Each drive wheel of a floor-cleaning robot needs a support that hangs from the chassis and holds the wheel's bearing housing on one side and its gearbox on the other. Sizes are from the axle's centre.

- Chassis underside: 106 above the axle, mild steel, open to welding.
- Bearing housing, outside: a 56 mm pilot, a 92 mm flange, and four M6 screws on a 54 mm square. The screws pass on into tapped holes in the gearbox inside.
- A cross member, 50 deep under the chassis, meets the support 100 behind the axle.
- The wheel's middle lies 46 outside the face that the housing bolts to. It carries up to 710 N, and the drive's peak torque is 25 N m.
- The floor is 100 below the axle; keep at least 40 clear.
- Splashed with detergent.

Quantity: 600 a year.

A flat plate does this job if it is thick enough for the wheel's overhang. I choose 6 mm S235, laser-cut, welded to the chassis and powder-coated with it. The load acts 49 mm from the plate's middle, so it bends it with 35 N m. Just above the housing's flange the plate is 174 mm wide, which gives 1,044 mm³ and 33 MPa. That leaves room for blows.

The top edge is 200 mm long for a long weld. The plate narrows to 100 mm at the bottom, where only the lower screws need metal, and ends 52 mm above the floor with 20 mm corner radii. The upper 46 mm of the rear edge is upright, so the cross member lies flat against it.

The centre hole is 56.5 mm, which lets the pilot enter after coating. The four 6.6 mm holes let one set of screws clamp housing, plate and gearbox together. At peak torque each screw takes about 160 N.

The model, in build123d:

```python
"""Motor cheek, drawn in side view: x runs to the rear and y up from the floor. The axle's centre is at (185, 100)."""

from build123d import *

PLATE = 4
CHASSIS_Z = 210
AXLE_Y = 185
WHEEL_D = 200
CHEEK_T = 6
HOUSING_PILOT = 56
HOUSING_BOLTS = 54
CLEAR = {3: 3.4, 4: 4.5, 5: 5.5, 6: 6.6, 8: 9}  # ISO 273 medium
HANDS = (-1, 1)
UP = (0, 0, 1)
CUT = Mode.SUBTRACT


def grid(wide, long, about=(0, 0)):
    """The corners of a rectangle; two points if one size is 0."""
    return sorted({(about[0] + i * wide / 2, about[1] + j * long / 2) for i in HANDS for j in HANDS})


def circles(points, d):
    """Holes in the sketch."""
    with Locations(*points):
        Circle(d / 2, mode=CUT)


def flat_piece(outline, t, holes=(), corners=(), radius=8):
    """A plate in the xy plane. holes: (points, diameter); corners: the points of the outline that are rounded."""
    with BuildPart(mode=Mode.PRIVATE) as part:
        with BuildSketch() as sketch:
            Polygon(*outline, align=None)
            if corners:
                fillet([sketch.vertices().sort_by_distance(outline[k])[0] for k in corners], radius)
            for points, d in holes:
                circles(points, d)
        extrude(amount=t, dir=UP)
    return part.part


top, axle = CHASSIS_Z - PLATE, (AXLE_Y, WHEEL_D / 2)
outline = [(AXLE_Y - 50, 52), (AXLE_Y + 50, 52), (AXLE_Y + 100, top - 46), (AXLE_Y + 100, top), (AXLE_Y - 100, top)]

result = flat_piece(outline, CHEEK_T, [([axle], HOUSING_PILOT + 0.5), (grid(HOUSING_BOLTS, HOUSING_BOLTS, axle), CLEAR[6])], (0, 1), 20)
```
